- One of two long floor members of a free-standing bedside trainer. It reaches under a care bed and keeps the stand from tipping forward.
- Datum: the stand's vertical column axis, at floor level.
- Levelling feet, each in an M8 rivet nut that needs an 11 mm hole, stand 870 mm in front of the datum and 70 mm behind it. The member's underside is 12 mm above the floor.
- Two cross tubes, 50 wide and 30 high, are welded square to its inner side. Their middles are 36 mm in front of and behind the datum, 27 mm above the floor.
- End plugs reach 17 mm in.
- The bed leaves 60 mm above the floor.
- Worst load: about 500 N upward at the front foot.
- Indoors, wiped with disinfectant, knocked in vans.
- 2,000 a year.

The bed allows 60 mm of height and the feet take 12, so the rail has to be low and still carry 500 N on a long arm. From the front foot to the edge of the first cross tube is 809 mm, which gives 405 N m.

I use 60 x 30 x 2.5 mm S235 tube, laid flat. Its modulus that way is about 4,070 mm³, so the stress is about 100 MPa. On edge it would be stiffer, but its top would stand at 72 mm and not go under the bed. At 30 mm high it also matches the cross tubes, so they weld on flush.

The tube is sawn square to 1,010 mm and drilled, then powder coated after welding. Each foot's hole is 35 mm from an end, which leaves the 17 mm plug clear of the rivet nut. The holes go through the lower wall only, so the top stays closed and wipes clean.

The part in CadQuery (millimetres):

```python
"""Rail.

z runs back along the rail and y up; the origin is the middle of its front end, 905 mm in front of the brief's datum and 27 mm above the floor.
"""

import cadquery as cq

BASE_WALL = 2.5
TUBE_R = 4  # outer corner of welded tube
RAIL = (60, 30)
RAIL_LENGTH = 1010
FOOT_INSET = 35
RIVET_NUT_HOLE = 11

wide, high = RAIL

bore = (
    cq.Workplane("XY")
    .rect(wide - 2 * BASE_WALL, high - 2 * BASE_WALL)
    .extrude(RAIL_LENGTH)
    .edges("|Z")
    .fillet(TUBE_R - BASE_WALL)
)

holes = (
    cq.Workplane("XZ", origin=(0, -high / 2, 0))
    .pushPoints([(0, FOOT_INSET), (0, RAIL_LENGTH - FOOT_INSET)])
    .circle(RIVET_NUT_HOLE / 2)
    .extrude(-2 * BASE_WALL)
)

result = (
    cq.Workplane("XY")
    .rect(wide, high)
    .extrude(RAIL_LENGTH)
    .edges("|Z")
    .fillet(TUBE_R)
    .cut(bore)
    .cut(holes)
)
```
